In a breaker's toggle, a pair of links joins the knee pin to the pin of the contact crank. This is one of the pair; with 13 mechanisms in each panel we need 78,000 a year.

Both pins are 3 mm, hard, and 19.0 mm apart, centre to centre. The link must turn freely on both. Along the pins there is 1.8 mm for it, between the upper link and the side of the crank's fork. The fork's floor lies 4.4 mm from the crank pin's axis.

Two springs snap the knee almost straight, which can press up to about 150 N through the pair; assume that one link takes it all. The knee's angle changes by about 66° within some 10 ms at each operation. Greased once, for life. Play at the pins costs contact travel, so keep wear small.

Strength is no issue here. A link 1.5 mm thick and 7.8 mm wide has (7.8 - 3.15) x 1.5 = 7 mm² beside its hole, so even 150 N gives only 21 MPa. Bearing pressure on the pin is 150 / (3 x 1.5) = 33 MPa.

Wear decides the material. The holes run on hard pins and can't be greased again, so the link is C45, stamped and then hardened to 45 HRC. A compound die cuts the outline and both holes in one stroke, which keeps the 19.0 mm between them the same from piece to piece.

The holes are 3.15 mm, to run freely on 3 mm pins without wasting contact travel. The ends are round, with a 3.9 mm radius, so they turn in the fork 0.5 mm clear of its floor. The 1.5 mm thickness leaves 0.3 mm of side play. Tumbling takes off the burrs.

CAD program (CadQuery, mm):

```python
"""Lower link."""

import math
import cadquery as cq


def turned(point, angle, about=(0, 0)):
    """A point of a plane mechanism after a turn, anticlockwise in degrees."""
    c, s = math.cos(math.radians(angle)), math.sin(math.radians(angle))
    x, y = point[0] - about[0], point[1] - about[1]
    return (about[0] + x * c - y * s, about[1] + x * s + y * c)


def on_lever(pivot, point, angle=0):
    """Where a point of a lever lies when the lever stands at that angle on its pivot."""
    x, y = turned(point, angle)
    return (pivot[0] + x, pivot[1] + y)


LINK_T = 1.5
LINK_W = 7.8
PIN_PLAY = 3.15
LINK_PIVOT = (1, 66.5)
ARM_PIVOT = (-15, 30)
UPPER_LINK = 21
LINK_SWING = 19
KNEE_ON = on_lever(LINK_PIVOT, (0, -UPPER_LINK), -LINK_SWING)
LOWER_LINK = math.dist(KNEE_ON, ARM_PIVOT)


def flat_link(length, *holes):
    plate = (
        cq.Workplane("XY", origin=(length / 2, 0, -LINK_T / 2))
        .slot2D(length + LINK_W, LINK_W)
        .extrude(LINK_T)
    )
    for x, d in zip((0, length), holes):
        plate = plate.faces(">Z").workplane(origin=(x, 0, 0)).hole(d)
    return plate


result = flat_link(LOWER_LINK, PIN_PLAY, PIN_PLAY)
```
